- Floor of a sideboard drawer for cutlery and linen, carrying 8 kg spread out.
- Three drawers per cabinet: 9,000 a year.
- Clear space inside the drawer: 426.1 mm between the sides, 328 mm from the front to the back.
- All four walls have a groove 5 mm deep to hold it. The grooves will be cut 0.5 mm wider than the thickness chosen here.
- It slides in from the front, before the drawer front goes on.
- It may sag 3 mm at most.

With support along all four edges, a thin sheet is enough. I take 5 mm MDF with a walnut face. As a plate resting on its edges under 80 N, it sags about 1.3 mm, less than half of what is allowed.

The size is 435.1 x 337 mm: the clear space plus both grooves, less 1 mm each way. That play lets the sheet slide home even if the drawer is a little out of square. Pushed hard to one side, it still sits 4 mm deep in the opposite groove, so it can't drop out.

It has no holes, notches or fixings. The walls trap it once the front is on, so it only needs sawing to size.

The part in OpenSCAD (millimetres):

```openscad
// Drawer bottom.

$fn = 96;

BAY = 476;
GROOVE_DEEP = 5;
PLAY = 1;
SLIDE_T = 12.7;
SLIDE_ROOM = SLIDE_T + 0.25;  // a slide takes up to 0.5 more than its thickness, never less
BOX_W = BAY - 2 * SLIDE_ROOM;
BOX_L = 350;
BOX_T = 12;
BOX_TAIL = 10;
BOX_BACK_U = BOX_L - BOX_TAIL - BOX_T;
TRAY_T = 5;
TRAY_W = BOX_W - 2 * (BOX_T - GROOVE_DEEP) - PLAY;
TRAY_L = BOX_BACK_U + 2 * GROOVE_DEEP - PLAY;

translate([-TRAY_W / 2, -TRAY_L / 2, -TRAY_T])
    cube([TRAY_W, TRAY_L, TRAY_T]);
```
